A robot arm stands on a pedestal of four posts, and this part joins the two. Datum is the arm's vertical axis, with x to the rear.

- Posts: 25 mm square with an M6 thread on top, at x = -107 and +169, y = ±87.5.
- Arm foot: 160 mm across, six M6 bolts on a 146 mm circle, the first at 30°. Two 6 mm locating pins stand in your part on a 136 mm circle at 60° and 240°; one is pressed in, the other relieved and bonded. The foot is open below.
- Front cover: a tab 100 mm wide, held by M3 screws at x = -111, y = ±36.
- Room: side walls 200 mm apart inside, the sloped cover at x = -126 and a cabinet at x = +227.

The arm tilts and twists the foot with up to 107 N m. The top is wiped with disinfectant. Ten a year.

A flat plate does all of this, and its outline can be laser-cut and its holes drilled in a jig. I use 12 mm 6061-T6, 349 × 199 mm, which fills the room between the walls but for 0.5 mm on each side, and closes the foot from below. At the full 200 mm it would have no play between them, and a laser-cut edge that comes out a few tenths over would push the walls apart.

Tilted lengthwise, the plate is a beam between posts 276 mm apart. The largest moment is 107 × 169 / 276 = 66 N m, and over 199 × 12 mm, less two bolt holes, that is 15 MPa. The threads need the thickness more than the strength does: 12 mm gives the M6 foot bolts up to two diameters of thread. The most loaded one pulls 4 × 107 / (6 × 0.146) = 490 N.

The post screws are countersunk, so the top stays flat for wiping. One pin hole is reamed 0.03 mm under size for the pressed pin, the other slightly over for the bonded one. Black anodising protects the surface.

CAD program (FreeCAD, mm):

```python
"""Arm plate. The arm's axis stands at x = -249, not at the origin; z = 0 is the plate's underside."""

import math

import FreeCAD as App
import Part
from FreeCAD import Vector

SPINE = 100
POST = 25
POST_Y = SPINE - POST / 2
PEDESTAL_POST_X = (-356, -80)
ARM_PLATE_T = 12
ARM_PLATE_FRONT = -372
COVER_TAB = (100, -353)
GAP = 1
CABINET_X = -22
ARM_X = -249
BOND = 0.04
PRESS = 0.03
FOOT_PCD = 146
FOOT_DOWEL_PCD = 136
CLEARANCE = {2.5: 2.9, 3: 3.4, 4: 4.5, 5: 5.5, 6: 6.6, 8: 9}
SINK = 2.24  # head of ISO 10642 over its thread


def ring_of(pcd, count, start=0):
    """Points on a circle about the arm's axis."""
    angles = [math.radians(start + 360 * k / count) for k in range(count)]
    return [(ARM_X + pcd / 2 * math.cos(a), pcd / 2 * math.sin(a)) for a in angles]


def both(points):
    """The points and their mirror images across the centre line."""
    return [(x, side * y) for x, y in points for side in (-1, 1)]


def through(d, points):
    """Plain holes through the plate; a thread stands at its major diameter."""
    return [Part.makeCylinder(d / 2, ARM_PLATE_T + 2, Vector(x, y, -1)) for x, y in points]


def sunk(m, points):
    """Clearance holes through the plate, countersunk from the top."""
    d = CLEARANCE[m]
    sink = SINK * m
    head = (sink - d) / 2
    z = ARM_PLATE_T - head
    return [Part.makeCylinder(d / 2, z + 1, Vector(x, y, -1)).fuse(
                Part.makeCone(d / 2, sink / 2, head, Vector(x, y, z)))
            for x, y in points]


FOOT_BOLTS = ring_of(FOOT_PCD, 6, 30)
FOOT_DOWELS = ring_of(FOOT_DOWEL_PCD, 2, 60)
PEDESTAL_POSTS = both([(x, POST_Y) for x in PEDESTAL_POST_X])
COVER_TAB_SCREWS = both([(COVER_TAB[1] - 7, 36)])

ARM_PLATE_HOLES = sunk(6, PEDESTAL_POSTS) + through(3, COVER_TAB_SCREWS) + through(6, FOOT_BOLTS)
for p, d in zip(FOOT_DOWELS, (6 - PRESS, 6 + BOND / 2)):
    ARM_PLATE_HOLES += through(d, [p])

half = SPINE - GAP / 2  # the side walls stand at SPINE, and the laser-cut edge needs play
plate = Part.makeBox(CABINET_X - GAP - ARM_PLATE_FRONT, 2 * half, ARM_PLATE_T,
                     Vector(ARM_PLATE_FRONT, -half, 0))

result = plate.cut(ARM_PLATE_HOLES)
Part.show(result)
```
